Please design the back half of the robot's ball-shaped head, which is purely a cover. 200 are needed a year.

All sizes are from the ball's centre.
- The head is 246 mm across. The front half meets yours in the upright plane through the ears, and that joint should look like a fine line.
- On the left and right an ear block, with a round outer face of radius 120.35, carries your part. It is bonded there with a glue line of 0.15.
- An ear's round spigot, 49 in diameter, enters at each side, centred on the joint. The ear's rim, 62 across, covers the edge.
- The neck is a tube 90 across that ends 115 below the centre. The head must not rub on it.

It has to survive being patted, or knocked with a tray at about 50 N, and is wiped with detergent. The back of the head should be smooth, without visible screws.

Half a ball opens wide to one side, so it draws off a vacuum forming mould without undercuts. At 200 a year that needs only a simple mould. I choose ABS, 2.5 mm thick and painted. Half a ball has twice the area of its opening, so forming about halves the sheet's thickness: it must start as 5 mm sheet. It is drawn over a male mould, which keeps the inner face true to the ear blocks. The double curve makes so thin a shell stiff enough for knocks.

The outer radius is 123 mm and the inner one 120.5, which meets the ear blocks with the 0.15 mm glue line. As the shell is bonded there, it needs no screw holes and its back stays smooth.

The edge stops 0.2 mm short of the joint's plane. With an equal front half, the gap is 0.4 mm wide; paint on both edges narrows it to a line of about 0.2 mm.

At each side a half-round notch of 25 mm radius clears the ear's spigot by 0.5 mm, and the ear's rim hides it. The notches are bored in a jig, which places both on one axis. The bottom is cut level 114 mm below the centre, 1 mm above the neck. Paint adds about 0.1 mm to this edge and as much to the neck's. That would fill a gap of 0.2 mm, and the head would rub; of 1 mm, about 0.8 mm is left. The shell's outer edge there is 92 mm across and overhangs the neck, which keeps the gap in shade. I ask the front half's designer for the same cut, 114 mm below the centre.

The part in FreeCAD (millimetres):

```python
"""Helmet rear."""

import FreeCAD as App
import Part
from FreeCAD import Vector

UPPER_T = 2.5
SEAM = 0.2  # half the gap between two shells
HEAD_R, HEAD_Z = 123, 1375
PORT_D = 50  # openings in the seam for the ears' spigots
NECK_Z = 1225
NECK_L = 35
NECK_GAP = 1  # between neck and head, before paint

bottom = NECK_Z + NECK_L + NECK_GAP - HEAD_Z

half = Part.makeSphere(HEAD_R).cut(Part.makeSphere(HEAD_R - UPPER_T))
half.rotate(Vector(0, 0, 0), Vector(0, 0, 1), -90)
half = half.common(
    Part.makeBox(4 * HEAD_R, 2 * HEAD_R, 4 * HEAD_R, Vector(-2 * HEAD_R, SEAM, bottom))
)
half = half.cut(
    Part.makeCylinder(PORT_D / 2, 4 * HEAD_R, Vector(-2 * HEAD_R, 0, 0), Vector(1, 0, 0))
)

result = half
Part.show(result)
```
